- Job: turn a 60 mm indexing table at a fifth of the input's speed, with little backlash.
- Datum: gear axis; z = 0 at its lower face.
- Table seat: 55.07 mm across, z 0 to 8, ending at a shoulder with a 0.6 mm root radius. The seat is a tube with a 50.6 mm bore.
- Pinion: 24 teeth, normal module 0.5, 20° pressure angle, right-hand helix of 16.26°, profile shift +0.8, 9 mm wide; parallel axis 37.5 mm away, which can be set up to 0.04 mm nearer or farther at assembly.
- The housing's room round the gear is 65.5 mm across.
- Peak torque 15 N m, which is 480 N at the teeth; 5 N m rated. Up to 200 rpm, greased for life.
- The shop hobs teeth and grinds bores, but can't grind teeth. Nitriding can be sent out.
- Quantity: 1,200 a year.

Five times 24 gives 120 teeth, left-hand. The pinion's +0.8 shift would push the axes apart, so this wheel takes -0.8 and the centres stay at 37.5 mm. The tips come to 62.7 mm, which clears the housing by 1.4 mm a side.

Teeth that can't be ground must not move after cutting. The gear is therefore 42CrMo4 as sold at 30 HRC, turned from tube, ground on bore and faces, and hobbed last from those surfaces. It is not quenched again. Nitriding afterwards hardens the flanks. The teeth are cut 0.004 mm thin for backlash.

The bore is 55.00 mm, so the gear shrinks onto its seat with 0.07 mm of interference and needs no key or screws. That suits a rim of only 2.7 mm under the roots. So thin a rim swells by about 0.016 mm in radius on its seat. This takes 0.012 mm of play from the mesh, more than the 0.008 mm by which the two wheels together are thinned, so the pinion's axis is set outward to suit once the gear is on. The bore's upper edge has a 0.6 mm chamfer to clear the shoulder's radius, so the face seats flat.

The part in FreeCAD (millimetres):

```python
"""Ring gear. Heights here are 4 mm more than the brief's: the gear's lower face is at z = 4."""

import math
import FreeCAD as App
import Part
from FreeCAD import Vector

EDGE = 0.3
ROOT_R = 0.6  # root radius at the table's shoulder, which the bore's upper chamfer clears
CENTRES = 37.5
MODULE = 0.5  # normal module
PINION_TEETH, GEAR_TEETH = 24, 120
PRESSURE_ANGLE = 20
SHIFT = 0.8  # plus on the pinion, whose roots so clear its journal, and minus on the ring gear
HELIX = math.degrees(math.acos(MODULE * (PINION_TEETH + GEAR_TEETH) / (2 * CENTRES)))  # pinion right, ring gear left
BACKLASH = 0.004  # off each wheel's teeth: 0.9 arcmin at the table, before the gear swells on its seat and takes it up
MESH_Z = 8
GEAR_FACE = 8
GEAR_Z0, GEAR_Z1 = MESH_Z - GEAR_FACE / 2, MESH_Z + GEAR_FACE / 2
GEAR_BORE = 55


def polar(r, angle):
    return Vector(r * math.cos(math.radians(angle)), r * math.sin(math.radians(angle)), 0)


def evenly(count, start=0):
    return [start + 360 * k / count for k in range(count)]


def helical_teeth(teeth, face, hand, shift):
    """An involute wheel from z = 0 to face, with a tooth on +x at half height; hand is 1 for right, -1 for left."""
    helix = math.radians(HELIX)
    pitch_r = MODULE * teeth / (2 * math.cos(helix))
    pressure = math.atan(math.tan(math.radians(PRESSURE_ANGLE)) / math.cos(helix))
    base_r, root_r, tip_r = pitch_r * math.cos(pressure), pitch_r + (shift - 1.25) * MODULE, pitch_r + (shift + 1) * MODULE
    thickness = (math.pi / 2 + 2 * shift * math.tan(math.radians(PRESSURE_ANGLE))) * MODULE / math.cos(helix) - BACKLASH
    twist = hand * math.degrees(face * math.tan(helix) / pitch_r)

    def half_tooth(r):
        roll = math.acos(min(base_r / r, 1))
        return math.degrees(thickness / (2 * pitch_r) + math.tan(pressure) - pressure - math.tan(roll) + roll)

    def spline(points):
        curve = Part.BSplineCurve()
        curve.interpolate(points)
        return curve.toShape()

    foot_r = root_r + 0.25 * MODULE  # below it the root is round
    radii = [foot_r + (tip_r - foot_r) * k / 6 for k in range(7)]
    edges = []
    for middle in evenly(teeth, -twist / 2):
        rising = [polar(r, middle - half_tooth(r)) for r in radii]
        falling = [polar(r, middle + half_tooth(r)) for r in reversed(radii)]
        gap = [polar(root_r, middle + 180 / teeth), polar(foot_r, middle + 360 / teeth - half_tooth(foot_r))]
        edges += [
            spline(rising),
            Part.Arc(rising[-1], polar(tip_r, middle), falling[0]).toShape(),
            spline(falling),
            Part.Arc(falling[-1], *gap).toShape(),
        ]

    spine = Part.Wire([Part.makeLine(Vector(0, 0, 0), Vector(0, 0, face))])
    guide = Part.Wire(Part.makeHelix(360 / abs(twist) * face, face, 1, 0, twist < 0).Edges)
    pipe = Part.BRepOffsetAPI.MakePipeShell(spine)
    pipe.setAuxiliarySpine(guide, True, 0)
    pipe.add(Part.Wire(edges))
    pipe.build()
    pipe.makeSolid()
    return pipe.shape()


gear = helical_teeth(GEAR_TEETH, GEAR_FACE, -1, -SHIFT).translated(Vector(0, 0, GEAR_Z0))

bore = GEAR_BORE / 2
corners = [
    (0, GEAR_Z0), (bore + EDGE, GEAR_Z0), (bore, GEAR_Z0 + EDGE), (bore, GEAR_Z1 - ROOT_R), (bore + ROOT_R, GEAR_Z1), (0, GEAR_Z1)]
section = Part.Face(Part.makePolygon([Vector(r, 0, z) for r, z in corners + corners[:1]]))
gear = gear.cut(section.revolve(Vector(0, 0, 0), Vector(0, 0, 1), 360))

result = gear
Part.show(result)
```
